In a drone's outrunner motor this fixed part carries stator and bearings; 4,000 a year, in damp cooling air. Along the rotor's axis, z = 0 at the arm, it sits at z = 10 mm on four posts with M3 screws from below on a 56 mm circle, at 45° to x, inside a bowl 73 mm wide; the speed controller hangs beneath from two M3 screws on the same circle, at ±y, and three phase leads come down at x = 25. The stator has a 24 mm bore and stands from z = 19 to 34; two 8 x 19 x 6 mm bearings lie at z = 13 to 19 and 29 to 35, the lower one pushed up by the 80 N thrust; the spinning ring above, 69 mm across, ends at z = 16, and the motor turns at up to 5,000 rpm with 2.5 N m.

What matters most is that stator and bearings share one axis, as the magnets run close round the stator. So post and both bearing seats are turned in one chucking, from 6061-T6, which also leads the stator's heat away.

The seats are 18.988 mm, 0.012 mm tight, with retaining compound for when the metal grows warm. Between them the bore narrows to 16.5 mm. The lower bearing pushes up against that shoulder, so thrust goes into solid metal and not into the glue. Round the bearings the post keeps a 2.5 mm wall.

The disc is 72.4 mm across and 4.5 mm thick. That gives the M3 threads their length and leaves 1.5 mm under the spinning ring. Six tapped holes serve posts and controller.

A 10 mm hole passes the phase leads. Five 8 mm holes let air through from the controller to the windings; all are drilled in a jig. The part is anodised with its seats masked.

The model, in CadQuery:

```python
"""Motor base."""

import cadquery as cq

LEAD = 0.5  # lead-in chamfer
BOWL_TOP = 12
MOUNT_PCD = 56
MOUNT_Z = 10
MOTOR_D, BASE_D, BASE_TOP = 69, 72.4, 14.5
POST_D, POST_TOP = 24, 35
BEARING_SIZE, BEARING_ZS = (8, 19, 6), (13, 29)  # 698
STATOR_ZS = (19, 34)
PHASE_X, PHASE_HOLE_D = 25, 10
AIR_HOLES, AIR_HOLE_D = ((-25, 0), (18.5, 10), (18.5, -10), (-18.5, 10), (-18.5, -10)), 8  # the bell draws air through these

BASE_STEP_D, STATOR_SHOULDER_D, BEARING_SHOULDER_D = MOTOR_D - 3, POST_D + 3, BEARING_SIZE[1] - 2.5
BEARING_SEAT_D = BEARING_SIZE[1] - 0.012  # tight to 70 C; retaining compound holds the rings beyond that

seat, post = BEARING_SEAT_D / 2, POST_D / 2 - 0.02
lower, upper = BEARING_ZS[0] + BEARING_SIZE[2], BEARING_ZS[1]
base = (
    cq.Workplane("XZ")
    .polyline([
        (seat + LEAD, MOUNT_Z), (BASE_D / 2, MOUNT_Z), (BASE_D / 2, BOWL_TOP), (BASE_STEP_D / 2, BASE_TOP),
        (STATOR_SHOULDER_D / 2, BASE_TOP), (STATOR_SHOULDER_D / 2, STATOR_ZS[0]), (post, STATOR_ZS[0]), (post, POST_TOP - LEAD), (post - LEAD, POST_TOP),
        (seat + LEAD, POST_TOP), (seat, POST_TOP - LEAD), (seat, upper), (BEARING_SHOULDER_D / 2, upper),  # seats of two 698 bearings
        (BEARING_SHOULDER_D / 2, lower), (seat, lower), (seat, MOUNT_Z + LEAD),
    ])
    .close()
    .revolve(360, (0, 0, 0), (0, 1, 0))
)

base = (
    base.copyWorkplane(cq.Workplane("XY", origin=(0, 0, BASE_TOP)))
    .polarArray(MOUNT_PCD / 2, 45, 360, 4)
    .hole(3)
    .polarArray(MOUNT_PCD / 2, 90, 360, 2)
    .hole(3)
    .pushPoints([(PHASE_X, 0)])
    .hole(PHASE_HOLE_D)
    .pushPoints(AIR_HOLES)
    .hole(AIR_HOLE_D)
)

result = base
```
